- One of twelve identical sheets stacked in an oil cooler. Between them run oil and coolant in alternate gaps, and the sheets also close the stack's sides.
- Origin at the cooler's middle, x along it. Each fluid enters at one end and leaves at the other: oil ports in the base at (±50, -17.5), coolant at (±50, 17.5), all 14 mm.
- Each gap holds a fin strip 72 mm long, 61.1 wide and 2.7 high, centred, brazed to the sheets above and below. The fins bring no braze metal.
- Screws with 12 mm heads go straight down past the finished stack at (-75, 26.5) and (-3, -44.5).
- Oil 6 bar and coolant 2 bar in service; 10 and 3 at proof; up to 150 °C.
- Joints must close to 0.12 mm for brazing.
- 1,200,000 a year.

At over a million a year one progressive die should make every plate, so a single shape serves both fluids: every second plate is turned end for end. It is 0.8 mm clad 3003, drawn to a tray 139 x 69 mm.

The rim is 7.5 mm high and leans 13.5°. At the 3.5 mm pitch, nested rims lie 3.5 x sin 13.5° = 0.82 mm apart, which leaves 0.02 mm for the braze. The 17 mm corners clear the nearest screw head by about 1 mm.

Two of the four ports stand on collars that reach the next plate and shut that fluid out of the gap. The ports are oblong, 15 x 12 mm, which leaves 2.6 mm of flat between a collar's foot and the rim's bend for the braze. Each collar has a 2.5 mm land on top and sloped walls that draw easily.

The fins end short of the ports, so four dimples with 4 mm tops tie the plates there.

The part in FreeCAD (millimetres):

```python
"""Channel plate. Every second plate is turned end for end, so that its collars shut the other pair of ports."""

import math
import FreeCAD as App
import Part
from FreeCAD import Vector

CORE_L, CORE_W, CORE_R = 139, 69, 17
PLATE_T = 0.8
PLATE_PITCH = 3.5
RIM_H, RIM_SLOPE, RIM_BEND = 7.5, 13.5, 1.2
GAP = PLATE_PITCH - PLATE_T
PORT_X = 50
COLUMN_Y, COLUMN_W, COLUMN_RUN = 16.5, 12, 3  # the trays' ports are oblong, so that the lowest has a braze land between collars and rim
COLUMNS = [(x, y) for x in (-PORT_X, PORT_X) for y in (-COLUMN_Y, COLUMN_Y)]
COLLAR_TOP, DIMPLE_TOP, CONE_RUN = 8.5, 2, 3.5  # radii at the top, and how much wider at the foot
DIMPLE_SPREAD, DIMPLE_Y = 8, -4  # two dimples at each end tie the plates between the ports, close by the next plate's collar
DIMPLES = [(x + side * DIMPLE_SPREAD, DIMPLE_Y) for x in (-PORT_X, PORT_X) for side in (-1, 1)]


def slope(degrees):
    return math.tan(math.radians(degrees))


def arc(x, y, z, radius, start, end):
    return Part.makeCircle(radius, Vector(x, y, z), Vector(0, 0, 1), start, end)


def tray_outline(z, radius):
    """Rounded rectangle about the core's corner centres."""
    x, y = CORE_L / 2 - CORE_R, CORE_W / 2 - CORE_R
    return Part.Wire([
        Part.makeLine(Vector(-x, -y - radius, z), Vector(x, -y - radius, z)),
        arc(x, -y, z, radius, 270, 360),
        Part.makeLine(Vector(x + radius, -y, z), Vector(x + radius, y, z)),
        arc(x, y, z, radius, 0, 90),
        Part.makeLine(Vector(x, y + radius, z), Vector(-x, y + radius, z)),
        arc(-x, y, z, radius, 90, 180),
        Part.makeLine(Vector(-x - radius, y, z), Vector(-x - radius, -y, z)),
        arc(-x, -y, z, radius, 180, 270),
    ])


def column_outline(x, y, z, radius):
    """Oblong about a column's centre."""
    left, right = x - COLUMN_RUN / 2, x + COLUMN_RUN / 2
    return Part.Wire([
        Part.makeLine(Vector(left, y - radius, z), Vector(right, y - radius, z)),
        arc(right, y, z, radius, -90, 90),
        Part.makeLine(Vector(right, y + radius, z), Vector(left, y + radius, z)),
        arc(left, y, z, radius, 90, 270),
    ])


def tray_form(inset, height, thickness):
    """The shape that nested trays share, at a depth of inset below a tray's outside."""
    shrink = (RIM_H - inset) * slope(RIM_SLOPE) + inset / math.cos(math.radians(RIM_SLOPE))
    foot = CORE_R - shrink
    top = foot + (height - inset) * slope(RIM_SLOPE)
    form = Part.makeLoft([tray_outline(inset, foot), tray_outline(height, top)], True, True)
    floor = min(form.Faces, key=lambda face: face.CenterOfMass.z)
    return form.makeFillet(RIM_BEND + thickness - inset, floor.Edges)


def channel_faces(lift, height):
    """All that lies above the channel plate's underside (lift 0) or its top (lift PLATE_T)."""
    collars = [
        Part.makeLoft(
            [
                column_outline(x, y, lift, COLLAR_TOP + CONE_RUN),
                column_outline(x, y, lift + GAP, COLLAR_TOP),
            ],
            True,
            True,
        )
        for x, y in COLUMNS
        if y > 0
    ]
    dimples = [
        Part.makeCone(DIMPLE_TOP + CONE_RUN, DIMPLE_TOP, GAP, Vector(x, y, lift))
        for x, y in DIMPLES
    ]
    form = tray_form(lift, height, PLATE_T)
    for hollow in collars + dimples:
        form = form.cut(hollow)
    return form


ports = [
    Part.Face(column_outline(x, y, 0, COLUMN_W / 2)).extrude(Vector(0, 0, RIM_H))
    for x, y in COLUMNS
]

plate = channel_faces(0, RIM_H).cut(channel_faces(PLATE_T, RIM_H + 1))
for port in ports:
    plate = plate.cut(port)

result = plate
Part.show(result)
```
